A floating steel ring guards the discs of our floor grinder, and it needs a flexible lower edge to stand on and to seal against concrete. This is one half of that edge; a second one completes the loop.

The ring's inside has a half round of radius 427 mm, centred 366 mm from the machine's middle, with a straight from each end of it to the middle. Its lower edge is 24 mm above the floor and its wall is free for bonding up to 120 mm. Inside, the discs sweep a radius of 409 mm about the same centre. The complete ring weighs about 10 kg and rests wholly on this edge while it slides over rough, wet or dry concrete at 31 m/min. The guides let the ring sink 10 mm and shift 4 mm forward or aft.

Make it cheap to replace. We use 120 a year in new machines.

The lip wears and is bent all day, so it wants a tough, elastic material in a shape anyone can cut again. Natural rubber sheet, 4 mm thick, does both. A plain strip about 2.07 m long and 50 mm high is cut flat and bent into the ring by hand, which needs no mould.

Of the 50 mm, 40 are bonded to the steel and 10 stand free below it. The load is small: with the deeper steel asked for below, the ring weighs some 11 kg, and over some 4.1 m of edge that is about 26 N per metre, so the free part stays upright and still folds over a ridge.

Bonded inside the ring, the lip has an inner radius of 423 mm and, upright, stands 14 mm from the discs, or 10 mm where the ring has shifted toward them. Under a steel edge 24 mm above the floor that is too little: folded inward over a ridge, a 24 mm free part reaches some 20 mm in, and the discs can catch and tear it. So the ring's designer is asked to make the steel 14 mm deeper, with its lower edge 10 mm above the floor. The lip is drawn for that ring: its free part is 10 mm and reaches only about 7 mm in, which leaves 3 mm to the discs where the ring has shifted. The steel must be made deeper before the lip is made: on the present ring only 26 mm would be bonded, and 24 mm would still hang free within reach of the discs. Each half stops 0.25 mm short of the middle, so that the two ends meet without buckling.

As the lip wears the ring sinks with it. Those 10 mm also serve for hollows, and under the deeper ring they are all the free rubber there is: after 5 mm of wear the steel edge runs 5 mm above the floor and strikes any higher ridge. So the lip should be changed well before they are used up.

CAD program (FreeCAD, mm):

```python
"""Skirt. One half of the rubber lip, bonded all round inside the ring; it rests on the floor."""

import FreeCAD as App
import Part
from FreeCAD import Vector

HEAD_Y = 366
COVER_R = 419
RING_GAP = 8
RING_R = COVER_R + RING_GAP
SKIRT_T, SKIRT_TOP = 4, 50  # 40 bonded, 10 free, on the deeper ring asked for, with its lower edge 10 above the floor


def half_band(r, t, z0, z1, gap):
    """Feature: the +y half of a band round the head, of inside radius r."""
    y0 = gap / 2
    ro = r + t
    outer_right, outer_left = Vector(ro, HEAD_Y, z0), Vector(-ro, HEAD_Y, z0)
    inner_right, inner_left = Vector(r, HEAD_Y, z0), Vector(-r, HEAD_Y, z0)
    plan = Part.Wire([
        Part.LineSegment(Vector(ro, y0, z0), outer_right).toShape(),
        Part.Arc(outer_right, Vector(0, HEAD_Y + ro, z0), outer_left).toShape(),
        Part.LineSegment(outer_left, Vector(-ro, y0, z0)).toShape(),
        Part.LineSegment(Vector(-ro, y0, z0), Vector(-r, y0, z0)).toShape(),
        Part.LineSegment(Vector(-r, y0, z0), inner_left).toShape(),
        Part.Arc(inner_left, Vector(0, HEAD_Y + r, z0), inner_right).toShape(),
        Part.LineSegment(inner_right, Vector(r, y0, z0)).toShape(),
        Part.LineSegment(Vector(r, y0, z0), Vector(ro, y0, z0)).toShape(),
    ])
    return Part.Face(plan).extrude(Vector(0, 0, z1 - z0))


skirt = half_band(RING_R - SKIRT_T, SKIRT_T, 0, SKIRT_TOP, 0.5)

result = skirt
Part.show(result)
```
